One small block does two jobs on a freezer's outer door. Every place has two pilot holes for 3.5 mm tapping screws, 28 mm apart, in 0.8 mm sheet. The screw heads are 6.6 mm wide and 2.9 mm high.

First, a pair limits how far the door can be pushed in at its lower latch corner. One block sits on the cabinet and one on the door, face to face, on surfaces 16 mm apart when shut. They should stay just apart, and meet before the door moves another 1.5 mm. Free height is 22 mm below the screw line and 21 mm above. Allow for a 250 N push.

Second, a block under the door works a switch. The plunger's sloping top climbs 8.7 mm between 3 and 18 mm behind the screw line, and ends 0.6 mm below the door. Closing must press it down by at least 4 mm. The switch's rim is 10 mm below the door.

Room temperature, many openings a day, 6,000 blocks a year.

The height settles both jobs. At 7.5 mm, two facing blocks leave 16 − 15 = 1 mm between them, so they touch only when the door is pushed too far. Under the door the same height clears the switch's rim by 2.5 mm.

The block is 47 × 34 mm. Half of 34 mm puts its edge 17 mm behind the screw line, high on the plunger's slope, where it presses the plunger down by about 5.5 mm. That edge has a 1.5 mm radius, so it rides up the slope without catching.

I mould it in PA6, which slides well and wears slowly. It is hollow, with 2.5 mm walls and face, as a solid block would sink on cooling. The walls have 3° of draft. A 250 N push gives them only 250 / 380 mm² = 0.7 MPa.

Two bosses carry the screws. Each head sits on a 3 mm floor in a recess at least 7 mm wide, and ends 1.6 mm below the face, so steel never meets steel.

The mould sets the length. The gap between each boss and the end wall is 2 mm at the open side and 1.5 mm at the bottom, 5 mm down. A block 45 mm long, with the same walls and screw spacing, would leave only 0.5 mm there, and mould steel that thin is likely to break.

CAD program (CadQuery, mm):

```python
"""Guide block."""

import cadquery as cq

GUIDE = (47, 34, 7.5)  # the length leaves 1.5 of mould steel between boss and end wall
GUIDE_PITCH = 28


def turned(*profile):
    part = cq.Workplane("XZ").polyline(profile).close().revolve(360, (0, 0, 0), (0, 1, 0))
    return (
        cq.Workplane("XY")
        .rarray(GUIDE_PITCH, 1, 2, 1)
        .eachpoint(lambda loc: part.val().moved(loc))
    )


guide = (
    cq.Workplane("XY")
    .placeSketch(cq.Sketch().rect(*GUIDE[:2]).vertices().fillet(3))
    .extrude(GUIDE[2], taper=3)
    .faces(">Z")
    .edges()
    .fillet(1.5)
)
pocket = (
    cq.Workplane("XY")
    .placeSketch(cq.Sketch().rect(GUIDE[0] - 5, GUIDE[1] - 5).vertices().fillet(2))
    .extrude(GUIDE[2] - 2.5, taper=3)
)
guide = (
    guide.cut(pocket)
    .union(turned((0, 0), (5, 0), (5.3, GUIDE[2] - 2), (0, GUIDE[2] - 2)))
    .cut(turned((0, 0), (2, 0), (2, 3), (3.5, 3), (3.7, GUIDE[2]), (0, GUIDE[2])))
)

result = guide
```
